Two lapped ears of a cable drag chain turn on a hollow journal, which carries the chain's pull. This piece goes through the journal and keeps the ears from parting. Heights are in mm from the journal's outer end face.

- Journal bore: 7.2 mm, down to a shoulder at −6.0.
- Below the shoulder: a seat 8.6 mm across, open to the cable space at −7.7. Nothing may stand out there.
- Above: a round recess 15.4 mm across, its floor at −0.15 around a 12.3 mm socket. The outer rubbing face is at +1.8 and must touch first.
- The ears swing 50° and may part by 0.3 mm at most.
- Axial load: about 30 N, pried from a 150 N pull.
- Goes in from outside by hand, under 40 N; comes out with a punch from the cable space.
- No grease, −20 to 80 °C.
- 1,260,000 a year.

Hand fitting and later removal call for a snap, so this is a headed pin with two sprung legs, moulded in acetal, which springs back well and runs dry.

The 15 mm head is 1.6 mm thick and lies nominally 0.2 mm below the rubbing face. A 7.0 mm shank has 0.2 mm of play in the bore. The barbs measure 8.1 mm across and catch by 0.45 mm a side. They sit 0.1 mm past the shoulder, so the ears can part by 0.25 mm.

To pass the bore, each leg bends by 0.45 mm over about 6.2 mm. Flats thin the legs to 1.5 mm at the root, which keeps the strain near 1.5 × 1.5 × 0.45 / 6.2² = 2.6%. Full round legs would be 2.7 mm thick and see 4.7%.

The tip is conical, to close the legs on the way in. The barbs' backs slope 10°, so a punch can drive the pin out. I estimate 60 to 90 N for that, still to be tested.

The part in FreeCAD (millimetres):

```python
"""Pin. Z points outward from the middle of the wall; the journal's outer end face is at z = 3.2 (HEAD_Z)."""

from math import radians, tan
import FreeCAD as App
import Part
from FreeCAD import Vector

DRAFT = 1
EDGE_R = 0.4
HOLLOW_R = 0.7
SNAP_PLAY = 0.1
HALF_WALL = 4.5
PAD_H = 0.5
BORE_D = 7.2
SEAT_D, SEAT_DEPTH = 8.6, 1.7  # room for the pin's barbs, depth
SHOULDER_Z = SEAT_DEPTH - HALF_WALL
HEAD_D = 15
HEAD_H = 1.6
HEAD_SUNK = 0.2
HEAD_Z = HALF_WALL + PAD_H - HEAD_SUNK - HEAD_H
SHANK_D = BORE_D - 2 * SNAP_PLAY
BARB_D, BARB_LAND, TIP_D = 8.1, 0.3, 6.9
BARB_BACK = 10  # slope behind each barb, over which a punch drives the pin out
BARB_Z = SHOULDER_Z - SNAP_PLAY
CREST_Z = BARB_Z - (BARB_D - SHANK_D) / 2 * tan(radians(BARB_BACK))
SLOT_W = 2
LEG_FLATS, COLLAR_H = (4.7, 4.3), 1  # across the legs at root and collar

section = [(0, -HALF_WALL), (TIP_D / 2, -HALF_WALL), (BARB_D / 2, BARB_Z - BARB_LAND), (BARB_D / 2, CREST_Z),
           (SHANK_D / 2, BARB_Z), (SHANK_D / 2, HEAD_Z), (HEAD_D / 2, HEAD_Z), (HEAD_D / 2, HEAD_Z + HEAD_H),
           (0, HEAD_Z + HEAD_H), (0, -HALF_WALL)]
profile = Part.Face(Part.makePolygon([Vector(x, 0, z) for x, z in section]))
pin = profile.revolve(Vector(0, 0, 0), Vector(0, 0, 1), 360)
rim = [e for e in pin.Edges if e.CenterOfMass.z > HEAD_Z + HEAD_H - 0.01]
pin = pin.makeFillet(EDGE_R, rim)


def cutter(points):
    """Prism along X through the whole pin, from (y, z) points, with rounded corners."""
    wire = Part.makePolygon([Vector(-BARB_D, y, z) for y, z in points + points[:1]])
    prism = Part.Face(wire).extrude(Vector(2 * BARB_D, 0, 0))
    return prism.makeFillet(HOLLOW_R, [e for e in prism.Edges if e.BoundBox.XLength > BARB_D])


# a slot parts two legs, and flats thin them to tapered springs
flat = cutter([(LEG_FLATS[0] / 2, HEAD_Z), (LEG_FLATS[1] / 2, BARB_Z + COLLAR_H), (SEAT_D / 2, BARB_Z + COLLAR_H),
               (SEAT_D / 2, HEAD_Z)])
slot_h = 2 * HALF_WALL
slot_top = SLOT_W / 2 - slot_h * tan(radians(DRAFT))
slot = cutter([(-SLOT_W / 2, HEAD_Z - slot_h), (SLOT_W / 2, HEAD_Z - slot_h), (slot_top, HEAD_Z), (-slot_top, HEAD_Z)])
for tool in (flat, flat.mirror(Vector(0, 0, 0), Vector(0, 1, 0)), slot):
    pin = pin.cut(tool)

# the barbs fade toward the slot: squeezed, they are round
fade = Part.makeCylinder(SEAT_D / 2, SEAT_DEPTH, Vector(0, 0, BARB_Z - SEAT_DEPTH))
for y in ((BARB_D - SHANK_D) / 2, (SHANK_D - BARB_D) / 2):
    fade = fade.cut(Part.makeCylinder(SHANK_D / 2, SEAT_DEPTH, Vector(0, y, BARB_Z - SEAT_DEPTH)))
pin = pin.cut(fade)

result = pin.removeSplitter()
Part.show(result)
```
